Two steering yokes and a drive link must hang in place in a vehicle's tail until shafts, pushed in blind from outside, take them over. This part holds them and then stays in, touching nothing that moves.

Datum: the point where the hinge lines cross the vehicle's axis.

- Fixed to a plate 78 mm ahead, by two screws 20 mm to port and 12 mm up and down
- Link: 5 mm across, turning on the axis; it is in place first, and this part comes on from port
- First yoke: 4 mm squares that begin 9 mm above and below; the shafts later end at 11.4 mm
- Second yoke: a 4 mm square that begins 15.8 mm to port; its shaft ends at 18.6 mm
- That yoke's pushrod: 2 mm thick, 19 to 21 mm to port, coming from below; if it is held sideways, the yoke can't slide off
- Yokes swing 30° each way; the first is bowed to starboard, 9 mm from the axis, and the second's bow, 3 mm thick, runs from port to starboard 21 to 26 mm from the datum, ahead and 45° up at mid-swing
- Light loads; two a year

The part has to reach round moving pieces from one side, which would take several set-ups on a mill. For two a year it is printed in nylon powder, as one piece.

A foot, 32 mm high, takes two self-tapping screws in 2.3 mm pilots. From it a cranked arm, 10 mm high, runs aft on the port side to a small head between the yokes. The head is 17 mm high, so it stands 0.5 mm clear of the first yoke at top and bottom. Its jaw is 6 mm wide and open to starboard, so it slides over the link, which later turns with 0.5 mm all round.

Three reamed holes take 3 mm steel pins that stand out 2.5 mm and reach 2 mm into the squares. They are pressed in last, through the squares, since the first yoke opens 18 mm and can't pass over pins that span 22 mm. There they carry the yokes, yet clear them by 0.5 mm once the shafts have centred them, and end 0.4 mm or more short of these. A fork with a 3 mm slot straddles the pushrod and keeps the second yoke on its pin.

The model, in build123d:

```python
"""Yoke holder. x counts from the hinge."""

from build123d import *

FORE = (-1, 0, 0)
PORT = (0, -1, 0)
DOWN = (0, 0, -1)
UP = (0, 0, 1)
HINGE_X = 1320
PLATE_X = 1236
PLATE_T = 6
LINK_D = 5
YOKE_STEP = 18.8
RUDDER_YOKE_IN = 9
TILLER_T = 3
PUSHROD_T = 2
PIVOT_L = 2.3
PUSHROD_Z = -YOKE_STEP - (PIVOT_L + PUSHROD_T) / 2
HOLDER_GAP, HOLDER_HEAD_R, HOLDER_PIN, HOLDER_PIN_OUT = 0.5, 5, (3, 6), 2.5  # yokes and link hang on the holder until their shafts take them, and then run clear of it
HOLDER_ARM, HOLDER_ARM_H, HOLDER_KNEE, HOLDER_FOOT = (-22, -14, -8), 10, -30, (9, 9.5, 32)
HOLDER_FORK_X = (-26, -20)
HOLDER_FORK_Z = (-22, -10.5, -5)
HOLDER_SCREWS = [(-20, -12), (-20, 12)]
HOLDER_PILOT = 2.3
BASE = (Align.CENTER, Align.CENTER, Align.MIN)


def boss(d, z0, z1, *places, mode=Mode.ADD):
    """A round from z0 to z1, on the axis or at each place."""
    with Locations(*(places or [(0, 0)])):
        with Locations((0, 0, z0)):
            Cylinder(d / 2, z1 - z0, align=BASE, mode=mode)


def hole(d, z0, z1, *places):
    boss(d, z0, z1, *places, mode=Mode.SUBTRACT)


def block(x, y, z, mode=Mode.ADD):
    """A box between three pairs of limits."""
    with Locations([(sum(x) / 2, sum(y) / 2, sum(z) / 2)]):
        Box(x[1] - x[0], y[1] - y[0], z[1] - z[0], mode=mode)


def mouth(at, way):
    """Where a hole begins, and the way out of it."""
    return Plane(at, z_dir=way).location


def polygon(plane, *corners):
    with BuildSketch(plane) as outline:
        Polygon(*corners, align=None)
    return outline.sketch


def holder_mouths():
    """Where the holder's pins stand out: into both of the rudder yoke's squares, and into the tiller's."""
    return [mouth(Vector(way) * (reach - HOLDER_GAP), way) for way, reach in ((UP, RUDDER_YOKE_IN), (DOWN, RUDDER_YOKE_IN), (PORT, YOKE_STEP - TILLER_T))]


plate, cheek, (outer, inner, neck) = PLATE_X + PLATE_T - HINGE_X, TILLER_T + HOLDER_GAP - YOKE_STEP, HOLDER_ARM
(foot_l, foot_w, foot_h), (low, crotch, high), rod = HOLDER_FOOT, HOLDER_FORK_Z, (PUSHROD_Z - HOLDER_GAP, PUSHROD_Z + PUSHROD_T + HOLDER_GAP)
with BuildPart() as holder:
    with BuildSketch() as head:
        Circle(HOLDER_HEAD_R)
        Rectangle(2 * HOLDER_HEAD_R, -cheek, align=(Align.CENTER, Align.MAX))
    extrude(head.sketch, RUDDER_YOKE_IN - HOLDER_GAP, both=True)
    extrude(polygon(Plane.XY, (plate, outer), (HOLDER_KNEE, cheek), (0, cheek), (0, neck), (HOLDER_KNEE, neck), (plate, inner)), -HOLDER_ARM_H)
    block((plate, plate + foot_l), (inner - foot_w, inner), (-foot_h / 2, foot_h / 2))
    # a fork over the elevator's pushrod keeps the tiller on its pin
    block(HOLDER_FORK_X, (rod[0] - 2.5, cheek + 1), (low, high))
    block(HOLDER_FORK_X, rod, (low, crotch), Mode.SUBTRACT)
    # a jaw round the drive link
    with BuildSketch(Plane.YZ) as jaw:
        with Locations((HOLDER_HEAD_R, 0)):
            SlotCenterToCenter(2 * HOLDER_HEAD_R, LINK_D + 2 * HOLDER_GAP)
    extrude(jaw.sketch, HOLDER_HEAD_R + 1, both=True, mode=Mode.SUBTRACT)
    hole(HOLDER_PIN[0], HOLDER_PIN_OUT - HOLDER_PIN[1], 0, *holder_mouths())
    hole(HOLDER_PILOT, -foot_l, 0, *[mouth((plate, *p), FORE) for p in HOLDER_SCREWS])

result = holder.part
```
